- Holds one lift motor and one landing leg out from a drone's body. 200 a year, dry outdoor use.
- Datum: motor axis in the arm's flat underside; x toward the body, z up, mm.
- Motor, on a face at z 12: bell 27 across. Four M3 threads, 3.5 deep, at radius 8 (45°, 225°) and 9.5 (135°, 315°). A circlip under it needs an 8 mm hole.
- Leg's head, from below: 26.4 round, 7.5 high, flats at x −12.4 and 11, its top hollowed 3.9 deep for the motor's screw heads. An M2.5 x 30 screw along x at z 3.8, its head at x −15.6, threads into the leg at x 7 to 11 and must bear on both sides of it.
- Body's socket: x 101 to 126, 21.6 wide, 11.8 high. Before it stands the body's canopy, its face at x 99, with a notch 22.4 wide, open below, its top at z 12.2. M3 screws from below at x 118, y ±6.7, reach 5 in.
- Three motor wires, 2.1 thick with 3 mm plugs, leave through the socket's end at z 4.6.
- Loads at the motor axis: 11 N up in flight, 67 N up on landing.

Motor, leg and wires all meet at the outer end, so that end is the thick one. Nylon powder printing makes the curved wire duct in one piece with the beam. The arm is printed underside down, with its layers along the span.

The pad is 37 mm across. Between the leg's socket and the motor's seat lies a 4.5 mm web, which the motor's screws clamp from below. The 6 mm duct passes the last 3 mm plug beside two wires already in place. It starts at the motor's seat and drops to the tenon, so the arm is 17.5 mm thick near the motor.

At the root it thins to 9.5 mm, its weakest section. There the modulus is about 300 mm³, and landing gives 67 × 93 / 300 = 21 MPa against the nylon's 42 or more. The tenon is 21 x 11.5 mm with a chamfered end, 0.3 mm of play a side and two M3 inserts. It stops at x 125.7, 0.3 mm short of the socket's end: with no play there, an arm printed 0.3 mm long puts its inserts out of line with the screws, whose 3.4 mm holes give only 0.2. The leg's socket has no play at its outer flat, so the screw can pull the leg tight against it.

The model, in build123d:

```python
"""Front arm."""

import math
from build123d import *

FRONT_SPAN = 99
FIT = 0.3  # play a side between printed pieces
ARM_W = 21
ARM_EDGE = 0.8
PAD_D, PAD_BLEND = 37, 12
ARCH = ((-20, 12), (0, 15.5), (26, 17.5), (55, 15))  # x and thickness
ROOT_H, TENON_H, TENON_L, RAMP = 9.5, 11.5, 27, 6  # a cove leads from the root up to the tenon
TENON_SCREW = (19, 6.7)  # from the canopy inward, and to each side
DUCT_D, DUCT_Z = 6, 4.6  # wire duct, and its height at the root
DUCT = ((12, 13), (30, 12), (60, 8))  # x and height of the duct's middle
MOTOR_SEAT, MOTOR_WELL = 12, 29
SPIGOT_D, SPIGOT_H, SPIGOT_FLATS = 26.4, 7.5, (-12.4, 11)  # the leg's keyed spigot
LEG_SCREW_Z, LEG_SCREW_X = 3.8, -15.6
LEG_SCREW_L, LEG_SCREW_HOLE = 30, 2.7  # it runs through the spigot and bears in both walls of the socket
COAX_HOLE, COAX_D, COAX_SLOPE = 37, 3.4, 30  # not used here: a hole for an antenna lead, which this arm doesn't carry
MOTOR_HOLES = [(r * math.cos(math.radians(a)), r * math.sin(math.radians(a))) for r, a in ((8, 45), (9.5, 135), (8, 225), (9.5, 315))]
UP = (Align.CENTER, Align.CENTER, Align.MIN)
DOWN = (Align.CENTER, Align.CENTER, Align.MAX)
INSERTS = {3: (4, 6), 2.5: (3.5, 4), 2: (3, 4)}  # thread: outside diameter and length
CLEAR = {3: 3.4, 2.5: 2.9, 2: 2.4}  # clearance holes


def spigot_outline(play):
    """The leg's spigot from above: round, keyed by two flats."""
    with BuildSketch() as outline:
        Circle(SPIGOT_D / 2 + play)
        with Locations((sum(SPIGOT_FLATS) / 2 + play / 2, 0)):
            Rectangle(SPIGOT_FLATS[1] - SPIGOT_FLATS[0] + play, 2 * SPIGOT_D, mode=Mode.INTERSECT)
    return outline.sketch


def duct_line(span):
    """The middle of the wire duct, from the motor to the tenon's end."""
    return [(x, 0, z) for x, z in DUCT] + [(span - 18, 0, DUCT_Z + 0.5), (span - RAMP, 0, DUCT_Z), (span + TENON_L + 1, 0, DUCT_Z)]


span = FRONT_SPAN
antenna = False

end, socket, duct = span + TENON_L - FIT, spigot_outline(FIT), duct_line(span)  # the body's socket ends TENON_L inward from the canopy's face, and the tenon ends FIT short of it
with BuildPart() as beam:
    with BuildSketch() as plan:
        Circle(PAD_D / 2)
        Rectangle(end, ARM_W, align=(Align.MIN, Align.CENTER))
        fillet(plan.vertices().filter_by_position(Axis.X, 5, PAD_D / 2 - 1), PAD_BLEND)
        chamfer(plan.vertices().group_by(Axis.X)[-1], ARM_EDGE)  # the tenon's lead-in
    extrude(amount=2 * TENON_H)
    with BuildSketch(Plane.XZ):
        with BuildLine():
            top = Spline(*ARCH, (span - RAMP, ROOT_H))
            TangentArc(top @ 1, (span - 0.5, TENON_H), tangent=top % 1)
            Polyline((span - 0.5, TENON_H), (end - ARM_EDGE, TENON_H), (end, TENON_H - ARM_EDGE), (end, ARM_EDGE), (end - ARM_EDGE, 0), (ARCH[0][0], 0), ARCH[0])
        make_face()
    extrude(amount=PAD_D, both=True, mode=Mode.INTERSECT)
    under = beam.faces().sort_by(Axis.Z)[0]
    arch = beam.faces().filter_by(lambda f: f.geom_type == GeomType.EXTRUSION and f.normal_at().Z > 0.5)[0]
    fillet([e for e in (*under.edges(), *arch.edges()) if e.center().X < span - RAMP - 1], ARM_EDGE)
    with Locations((0, 0, MOTOR_SEAT)):
        Cylinder(MOTOR_WELL / 2, TENON_H, align=UP, mode=Mode.SUBTRACT)
    extrude(socket, amount=SPIGOT_H, mode=Mode.SUBTRACT)
    with Locations(*MOTOR_HOLES):  # outrunner cross 16 x 19
        Cylinder(CLEAR[3] / 2, MOTOR_SEAT, align=UP, mode=Mode.SUBTRACT)
    Cylinder(4, MOTOR_SEAT, align=UP, mode=Mode.SUBTRACT)  # room for the circlip
    with Locations(Location((LEG_SCREW_X, 0, LEG_SCREW_Z), (0, -90, 0))):
        Cylinder(2.6, 5, align=UP, mode=Mode.SUBTRACT)
        Cylinder(LEG_SCREW_HOLE / 2, LEG_SCREW_L + 1, align=DOWN, mode=Mode.SUBTRACT)
    with BuildLine() as way:
        Spline(*duct[:-1], tangents=((1, 0, 0), (1, 0, 0)))
        Line(*duct[-2:])
    with BuildSketch(Plane.YZ.offset(duct[0][0])):
        with Locations((0, duct[0][2])):
            Circle(DUCT_D / 2)
    sweep(path=way.wire(), mode=Mode.SUBTRACT)
    with Locations(*[(span + TENON_SCREW[0], y * TENON_SCREW[1]) for y in (-1, 1)]):
        Cylinder(INSERTS[3][0] / 2, INSERTS[3][1] + 1.5, align=UP, mode=Mode.SUBTRACT)
    if antenna:
        with Locations(Location((COAX_HOLE, 0, 0), (0, 90 - COAX_SLOPE, 0)) * Pos(0, 0, -5)):
            Cylinder(COAX_D / 2, 22, align=UP, mode=Mode.SUBTRACT)

result = beam.part
```
